A magnetic sensor reads guide strips under a robot's floor, and steel close to it spoils the reading. The 4 mm steel floor therefore has a window of 72 × 40 mm, centred on the sensor. Your part carries the sensor over it.

From the sensor's centre, y rearward: its nose is 49 × 7 mm and reaches 10 mm below the sensor's seat, where it must end level with the floor's underside. Its lugs are 4 mm thick and take M3 screws at x ±31. The floor has M4 threads at (±24, 27).

A steel bracket straddles the place and leaves 76 mm of width, up to 35 mm behind the centre. Other sensors begin 25 mm ahead of it. The load is the 14 g sensor; splashes come from below. 1,000 a year.

The plate must not be magnetic, must hold M3 threads and must not swell when wet. Acetal does all three. The nose reaches 10 mm down and the floor takes 4 of them, so the plate is 6 mm thick.

It is cut by laser from sheet to 75 × 56 mm, then drilled and tapped. The width covers the 72 mm window by 1.5 mm a side and still passes the bracket. The plate is set 5 mm rearward of the sensor: it overlaps the window by 3 mm in front and by 13 mm behind, where the two M4 screws go into the floor.

A slot of 50 × 8 mm takes the nose with 0.5 mm of play all round. The M3 threads run through the full 6 mm, which is ample for 14 g. A 10 mm screw through the 4 mm lug just fills them. Both M3 screws stand inside the window, 5 mm from the nose's ends, so they must be brass, not steel.

The part in OpenSCAD (millimetres):

```openscad
// Sensor plate, drawn in the robot's frame: the centre of the sensor's seat is at (0, -201, 43), y runs rearward and z up.

$fn = 96;

SIDES = [1, -1];
CLEARANCE = 4.5;  // M4, ISO 273, medium
PLATE = 4;
FLOOR_Z = 33;
FLOOR_TOP = FLOOR_Z + PLATE;
MAGNET_Y = -201;
SENSOR_PLATE = [75, 56, 6];

// Hole centres, from the centre of the sensor's seat
SENSOR_PLATE_SCREWS = [for (s = SIDES) [s * 24, 27]];
MAGNET_SCREWS = [for (s = SIDES) [s * 31, 0]];

module holes(seats, d) {
    for (seat = seats)
        translate(seat)
            circle(d = d);
}

module rounded(size, radius) {
    offset(r = radius)
        square([size[0] - 2 * radius, size[1] - 2 * radius], center = true);
}

translate([0, MAGNET_Y, FLOOR_TOP])
    linear_extrude(height = SENSOR_PLATE[2])
        difference() {
            translate([0, 5])
                rounded(SENSOR_PLATE, 3);
            rounded([50, 8], 2);
            holes(MAGNET_SCREWS, 3);
            holes(SENSOR_PLATE_SCREWS, CLEARANCE);
        }
```
